Behind a robot's rubber front bumper, this part carries the rubber and passes each touch to two switches; 200 a year. With x from the middle, y back from the wheel line and z from the floor, the rubber's inner face lies at x = ±225 and, in the middle, y = -252; its front bows back 12 mm over the full width, with corners of 74 mm radius, and its sides run back to y = -72, with a 6 mm ledge at z = 29.5. The part slides under a plate at z = 32 on four 10 mm guides at (±204, -105) and (±24, -205), whose heads leave 2.8 mm; it moves 4 mm back and 3 mm to each side, and a push from the side must also move it back. Castors swing circles 110 mm across at (±140, -165). Two 8 N springs push forward on it at x = ±32, z = 54, y = -139, and the switch plungers meet it from the front at z = 45, through a plate slot 90 x 15 mm centred on y = -135.

There are 2.5 mm between ledge and plate, so the carrier is 2 mm steel sheet, laser cut and powder coated.

Its outer edge follows the rubber and lies on the ledge, where it is bonded. Inside, it is cut away to at least 62 mm from each castor's centre. That is 7 mm more than the swing, and the carrier itself can shift 5 mm diagonally.

The guides run in V-shaped slots with 30 degree ramps and 0.15 mm of play. The springs hold the guides in the points of the V. Pushed 3 mm aside, the carrier must also go back 1.7 mm, so the same two switches feel a touch on the flank.

A tab 82 mm wide is bent up between the castors to z = 64. Springs press on its back and the plungers on its front. Two 4 mm holes take clinched studs that keep the springs in place.

The part in OpenSCAD (millimetres):

```openscad
// Bumper carrier.

$fn = 96;
eps = 0.01;

STUD_D = 4;
BASE_HALF = 226;
BASE_FRONT = -253;
BASE_R = 75;
BASE_CROWN = 12;
CASTOR_X = 140;
CASTOR_Y = 165;
BUMPER_PROUD = 7;
BUMPER_T = 8;
BUMPER_TRAVEL = 4;
BUMPER_FLOAT = 3;
GUIDE_RAMP = 30;
CARRIER_Z = 29.5;
CARRIER_T = 2;
CARRIER_END = -82;
CARRIER_ARM = [191, -118];
CARRIER_CLEAR = 62;
TAB_Y = -139;
TAB_HALF = 41;
TAB_TOP = 64;
GUIDE_D = 10;
GUIDE_PLAY = 0.15;
GUIDES = [[204, -105], [-204, -105], [24, -205], [-24, -205]];
BUMPER_SPRING_X = 32;
BUMPER_SPRING_Z = 54;

function xy(c) = [c[0], c[1]];
function unit(v) = v / norm(v);

// The arc of radius r that rounds corner p between its neighbours a and b.
function rounded(a, p, b, r, steps = 48) =
    let (
        u = unit(a - p),
        v = unit(b - p),
        half = acos(u * v) / 2,
        centre = p + unit(u + v) * r / sin(half),
        from = p + u * r / tan(half) - centre,
        start = atan2(from[1], from[0]),
        turn = (180 - 2 * half) * sign(cross(-u, v))
    )
    [for (i = [0 : steps])
        let (angle = start + turn * i / steps)
        centre + r * [cos(angle), sin(angle)]];

// A polygon through [x, y] or [x, y, radius] corners, counterclockwise.
module outline(corners) {
    n = len(corners);
    polygon([
        for (i = [0 : n - 1])
            let (c = corners[i])
            each len(c) > 2
                ? rounded(xy(corners[(i + n - 1) % n]), xy(c), xy(corners[(i + 1) % n]), c[2])
                : [c]
    ]);
}

module bumper_outline(inset, end) {
    half = BASE_HALF + BUMPER_PROUD - inset;
    front = BASE_FRONT - BUMPER_PROUD + inset;
    r = BASE_R + BUMPER_PROUD - inset;
    crown_r = (half * half + BASE_CROWN * BASE_CROWN) / (2 * BASE_CROWN);

    intersection() {
        // only the front corners are round: the rear ones lie beyond the end
        offset(r = r, $fn = 360) offset(delta = -r)
            intersection() {
                translate([0, front + crown_r]) circle(crown_r, $fn = 1440);
                translate([-half, front - 1]) square([2 * half, end - front + 1 + 2 * r]);
            }
        translate([-half - 1, front - 1]) square([2 * half + 2, end - front + 1]);
    }
}

// All the places that a guide takes in the carrier: it rests in the point of the V.
module guide_slot() {
    ramp = -BUMPER_FLOAT * tan(GUIDE_RAMP);
    offset(r = GUIDE_D / 2 + GUIDE_PLAY)
        polygon([
            [0, 0],
            [-BUMPER_FLOAT, ramp],
            [-BUMPER_FLOAT, -BUMPER_TRAVEL],
            [BUMPER_FLOAT, -BUMPER_TRAVEL],
            [BUMPER_FLOAT, ramp]
        ]);
}

root = TAB_Y - 2 * CARRIER_T;
wide = CASTOR_X + CARRIER_CLEAR;
deep = -CASTOR_Y - CARRIER_CLEAR;
arm_x = CARRIER_ARM[0];
arm_y = CARRIER_ARM[1];
corners = [
    [TAB_HALF, deep, 30],
    [wide, deep, CARRIER_CLEAR],
    [wide, arm_y + arm_x - wide, 10],
    [arm_x, arm_y, 10],
    [arm_x, 0],
    [TAB_HALF, 0]
];

module plate() {
    translate([0, 0, CARRIER_Z])
        linear_extrude(CARRIER_T)
            difference() {
                bumper_outline(BUMPER_T, CARRIER_END);
                // room for the castors to swing
                outline(corners);
                mirror([1, 0]) outline(corners);
                translate([-TAB_HALF, root]) square([2 * TAB_HALF, -root]);
                for (p = GUIDES) translate(p) guide_slot();
            }
}

// The tab, bent up from the plate with inner radius CARRIER_T.
module tab() {
    rotate([90, 0, 90])
        translate([0, 0, -TAB_HALF])
            linear_extrude(2 * TAB_HALF)
                outline([
                    [root - 5, CARRIER_Z],
                    [TAB_Y, CARRIER_Z, 2 * CARRIER_T],
                    [TAB_Y, TAB_TOP],
                    [TAB_Y - CARRIER_T, TAB_TOP],
                    [TAB_Y - CARRIER_T, CARRIER_Z + CARRIER_T, CARRIER_T],
                    [root - 5, CARRIER_Z + CARRIER_T]
                ]);
}

difference() {
    union() {
        plate();
        tab();
    }
    for (x = [BUMPER_SPRING_X, -BUMPER_SPRING_X])
        translate([x, TAB_Y + eps, BUMPER_SPRING_Z])
            rotate([90, 0, 0])
                cylinder(d = STUD_D, h = 2 * CARRIER_T);
}
```
